This part carries a robotic cat's turning neck on the floor of its torso. Zero is the turn axis at the level of the feet; x forward, y left, z up, in mm.

- **Torso posts:** (14, ±36) and (-27, ±36), for 2.6 mm tapping screws.
- **Turntable:** its flange, 46 across and 3.6 thick, runs at z = 45. A lug on it reaches radius 26, spans 16 degrees and must stop 40 degrees either side of straight ahead.
- **Collar above the flange:** underside at z = 49, six 2.2 holes on radius 29, from straight ahead.
- **Servo from below:** body 23 x 12, lug faces at z = 38.5, holes at y = 19.6 and -8.4. Gear towers 11.6 across on the axis and 5.6 at y = 6, up to z = 46.5.
- **Leads:** plugs up to 13.8 x 4.5 pass 12 behind the axis, then leave rearward.

Loads: 70 N sideways at z = 134, 70 N forward at z = 126, 100 N down. Room: 90 wide, 58 high. 30,000 a year.

The forward pull governs: 70 N x 126 mm = 8.8 N m. The part tips about the front edge of the front posts, about 44 mm from the rear screws, and pulls each of them with 8.8 / (2 x 0.044) = 100 N.

Legs alone would rack under that, so I make a box, open below, in injection-moulded ABS, with 2 mm walls all round. The only gap in them is a 26 mm doorway at the rear for the leads. The foot flange is 3.6 mm thick, and an 18 mm high rib on either side of each screw ties it to the wall.

The table is 2 mm thick, raised to 3.6 mm beside the servo and stiffened by three cross ribs 8 mm deep. On top, a 4 mm ring with a 46.7 mm bore centres the flange. Its pocket opens 48 degrees each way, the lug's 8 plus 40 of travel. Six bosses take the collar.

A 17.2 x 7.6 mm slot passes the plugs one after the other. Behind it, under the table, a plate with two plain notches, 0.1 to 0.2 mm narrower than the leads, holds them by friction.

The model, in CadQuery:

```python
"""Neck base. Its feet stand at z = 16 here, so every height is 16 mm more than in the brief."""

import math
import cadquery as cq

YAW_RANGE = 35
WALL = 2
DRAFT = 0.6
SMALL, LARGE = (2, 1.6, 4.2), (2.6, 2, 5.4)  # tapping screws: thread, pilot hole, boss
FOOT_Z = 16
TOWER_D = 11.6
SERVO_HOLES, SERVO_LUG_Z = (-19.6, 8.4), (-10.5, -8)
PLAY, RUN = 0.2, 0.4  # round what stands still, and what moves
TABLE_Z, TABLE, FEET_X, FEET_Y, FOOT_T = 61, (64, 62), (14, -27), 36, 3.6
TABLE_T, TABLE_RIBS, TABLE_RIB, DOORWAY = 3.6, (21.5, -21.5, -29.8), (2.2, 8), 26  # the table is thick beside the servo and ribbed across; the leads leave by a doorway at the rear
FOOT_RIB = (6.2, 18)
RIB_ASIDE = 3.5
YAW_SERVO_Z = TABLE_Z + 1.5
SEAT_PLAY, STOP_R = 0.7, 26  # round the turntable's flange, and to the tip of its stop lug
FLANGE_D = 46
FLANGE_T = 3.6
STOP_HALF = 8
OVERRUN = 5
COLLAR_Z = TABLE_Z + FLANGE_T + RUN
COLLAR_R = 29
COLLAR_SCREWS = [(COLLAR_R * math.cos(math.radians(a)), COLLAR_R * math.sin(math.radians(a))) for a in range(0, 360, 60)]
CABLE_X = -11.7
CABLE_SLOT = (17, 7.4)
BUNDLE_D, WIRE_D, GRIP = 3, 0.8, 0.2  # the neck bundle, a single core, and how much their clips are narrower
CLIP_X, CLIP_Z, CLIP_Y = -29.8, 45, (-4, 3)  # under the table, for the bundle and the pitch servo's lead


def slope(angle):
    return math.tan(math.radians(angle))


def turned(places, *profile):
    """A round feature at each place, from its (diameter, z) points."""
    points = [(0, profile[0][1]), *[(d / 2, z) for d, z in profile], (0, profile[-1][1])]
    one = cq.Workplane("XZ").polyline(points).close().revolve(360, (0, 0, 0), (0, 1, 0)).val()
    return cq.Workplane("XY").pushPoints(places).eachpoint(lambda place: one.moved(place))


def pilots(places, mouth, bottom, screw=SMALL):
    return turned(places, (screw[0] + 0.2, mouth), (screw[1] + 0.06, mouth + math.copysign(0.4, bottom - mouth)), (screw[1] - 0.1, bottom))


def bosses(body, places, root, tip, screw=SMALL, deep=6):
    body = body.union(turned(places, (screw[2] + 2 * abs(tip - root) * slope(DRAFT), root), (screw[2], tip)))
    return body.cut(pilots(places, tip, tip + math.copysign(deep, root - tip), screw))


def holes(places, d, low, high):
    return turned(places, (d, low), (d, high))


def block(at, size, root, tip, radius=0, draft=DRAFT):
    """A pad that narrows from its root to its tip; size is that of the root."""
    plan = cq.Sketch().rect(*size)
    if radius:
        plan = plan.vertices().fillet(radius)
    pad = cq.Workplane("XY").placeSketch(plan).extrude(abs(tip - root), taper=draft)
    if tip < root:
        pad = pad.rotate((0, 0, 0), (1, 0, 0), 180)
    return pad.translate((*at, root))


def corner_rib(reach, height, thick=1.5):
    """A triangular rib, which stands on a flange with its back in a wall."""
    return (
        cq.Workplane("XY")
        .moveTo(reach / 2, 0)
        .rect(reach, thick)
        .workplane(offset=height)
        .moveTo(0.5, 0)
        .rect(1, thick - 2 * height * slope(DRAFT))
        .loft(ruled=True)
    )


NECK_FEET = [(x, s * FEET_Y) for x in FEET_X for s in (1, -1)]


def tunnel(at, size, top):
    return block(at, (size[0] + 4, size[1] + 2 * (top - FOOT_Z) * slope(1) - 2 * WALL), FOOT_Z, top - WALL, draft=1)


def neck_room():
    """Under the neck's table: walled all round against a push from the side, but for the doorway."""
    room = tunnel((0, 0), (TABLE[0] - 4 - 2 * WALL, TABLE[1]), TABLE_Z)
    return room.union(block((-TABLE[0] / 2, 0), (4 * WALL, DOORWAY), FOOT_Z, TABLE_Z - WALL, draft=1))


def bridge(at, size, top, feet, screw, foot, room):
    """A table on walls round a room, with a foot flange on each side."""
    lean = (top - FOOT_Z) * slope(1)
    (front, y), (rear, _) = feet[0], feet[-1]
    return (
        block(((front + rear) / 2, 0), (front - rear + 9, 2 * y + 8), FOOT_Z, FOOT_Z + foot, 3, 1)
        .union(block(at, (size[0], size[1] + 2 * lean), FOOT_Z, top, draft=1))
        .cut(room)
        .cut(holes(feet, screw[0] + PLAY, FOOT_Z, FOOT_Z + foot))
    )


def sector(radius, half, z, height):
    x, y = radius * math.cos(math.radians(half)), radius * math.sin(math.radians(half))
    return (
        cq.Workplane("XY", origin=(0, 0, z))
        .moveTo(0, 0)
        .lineTo(x, -y)
        .threePointArc((radius, 0), (x, y))
        .close()
        .extrude(height)
    )


base = bridge((0, 0), TABLE, TABLE_Z, NECK_FEET, LARGE, FOOT_T, neck_room())
for s in (1, -1):
    rib = corner_rib(*FOOT_RIB).rotate((0, 0, 0), (0, 0, 1), s * 90)
    for x in FEET_X:
        for a in (1, -1):
            base = base.union(rib.translate((x + a * RIB_ASIDE, s * (TABLE[1] / 2 - PLAY), FOOT_Z + FOOT_T)))
base = base.union(turned([(0, 0)], (2 * STOP_R + PLAY, TABLE_Z), (2 * STOP_R, COLLAR_Z)))
base = base.cut(turned([(0, 0)], (FLANGE_D + SEAT_PLAY, TABLE_Z), (FLANGE_D + SEAT_PLAY + 0.1, COLLAR_Z - 0.4), (FLANGE_D + SEAT_PLAY + 0.7, COLLAR_Z)))
base = base.cut(sector(STOP_R + SEAT_PLAY, YAW_RANGE + OVERRUN + STOP_HALF, TABLE_Z, COLLAR_Z - TABLE_Z))
for s in (1, -1):
    base = base.union(block((s * 19.3, 0), (22.6, TABLE[1] - WALL), TABLE_Z - WALL, TABLE_Z - TABLE_T))
base = bosses(base, COLLAR_SCREWS, TABLE_Z, COLLAR_Z, deep=5.5)
base = bosses(base, [(0, -x) for x in SERVO_HOLES], TABLE_Z - WALL, YAW_SERVO_Z + SERVO_LUG_Z[1], deep=6.6)
base = base.cut(
    cq.Workplane("XY", origin=(0, 0, TABLE_Z - TABLE_T))
    .circle(TOWER_D / 2 + PLAY)
    .extrude(TABLE_T)
    .moveTo(0, 6)
    .circle(3.2)
    .extrude(TABLE_T)
)
base = base.cut(block((CABLE_X, 0), (CABLE_SLOT[1] + PLAY, CABLE_SLOT[0] + PLAY), TABLE_Z - TABLE_T, TABLE_Z, 2, 1))
for x in TABLE_RIBS:
    base = base.union(block((x, 0), (TABLE_RIB[0], TABLE[1] - WALL), TABLE_Z - WALL, TABLE_Z - WALL - TABLE_RIB[1]))
base = base.union(block((CLIP_X, sum(CLIP_Y) / 2), (TABLE_RIB[0] - PLAY, 17), TABLE_Z - WALL, CLIP_Z - 3))
for y, wide in zip(CLIP_Y, (BUNDLE_D, 3 * WIRE_D)):
    base = base.cut(block((CLIP_X, y), (2 * WALL, wide - GRIP + 0.1), CLIP_Z - 3, CLIP_Z + wide / 2))

result = base
```
